Two acrylic panels, 384 mm wide, 6 mm thick and 1.4 kg each, slide up and down by 465 mm in a candy machine, every run of guide split into two lengths that meet 1,192 mm above the floor. Across the panel, M4 studs stand 198.5 mm from its centre line, at heights of 720, 1,114, 1,230 and 1,664 mm, with one more for a belt idler at 1,140 mm on one side. In depth, the wall is at 2.7 mm, the panel lies from 5 to 11 mm, and nuts and sensors need a seat at 14 mm. The belt pulls at one edge, so the panel leans on its guides with about 5 N; sugar dust and wiping are daily, and 2,400 lengths are needed a year.

A panel pulled at one edge rubs on both guides, so the material must slide dry. Acetal does, and it doesn't swell when wiped. The 19.5 x 11.3 mm section is the same all along, so it is bought as profile and sawn to 480 mm.

The groove is 6.8 mm wide and 8 mm deep. That leaves the panel 0.4 mm at each face and 1 mm at each edge. Pushed fully to one side, it still sits 6 mm deep in the other groove.

Each length has eight 4.5 mm holes, mirrored about its middle. Any one place uses only some of them, but the same piece then fits top or bottom, left or right, with or without the idler. At 2,400 a year, one part number is worth the spare holes. The back is flat at 14 mm, where nuts and sensors sit.

The model, in FreeCAD:

```python
"""Hatch guide. z = 0 is the middle of its length, not the floor; x = 0 is the line of its studs."""

import FreeCAD as App
import Part
from FreeCAD import Vector

THIN = 1.21
SKIN = 1.52
CLEAR = {3: 3.4, 4: 4.5, 5: 5.5, 6: 6.6, 8: 9}
HATCH_W = 384
HATCH_Y = 5
HATCH_T = 6
HATCH_PLAY = (1, 0.4)
LINING = SKIN + THIN
GUIDE_W, GUIDE_GROOVE, GUIDE_L, GUIDE_JOINT, GUIDE_BACK = 19.5, 8, 480, 1192, 14  # two lengths a side
GUIDE_STUD_X, GUIDE_STUDS_Z, IDLER_Z = 198.5, (720, 1114, 1230, 1664), 1140


def guide_section():
    """About the line of its studs; the groove opens toward -x."""
    floor = HATCH_W / 2 + HATCH_PLAY[0] - GUIDE_STUD_X
    lip, low, high = floor - GUIDE_GROOVE, HATCH_Y - HATCH_PLAY[1], HATCH_Y + HATCH_T + HATCH_PLAY[1]
    return [(lip, LINING), (lip + GUIDE_W, LINING), (lip + GUIDE_W, GUIDE_BACK), (lip, GUIDE_BACK), (lip, high), (floor, high), (floor, low), (lip, low)]


points = [Vector(x, y, -GUIDE_L / 2) for x, y in guide_section()]
part = Part.Face(Part.makePolygon(points + points[:1])).extrude(Vector(0, 0, GUIDE_L))
holes = {side * (abs(z - GUIDE_JOINT) - GUIDE_L / 2) for z in (*GUIDE_STUDS_Z, IDLER_Z) for side in (-1, 1)}  # it fits any of its four places
part = part.cut([Part.makeCylinder(CLEAR[4] / 2, GUIDE_BACK - SKIN, Vector(0, SKIN, z), Vector(0, 1, 0)) for z in sorted(holes)])

result = part
Part.show(result)
```
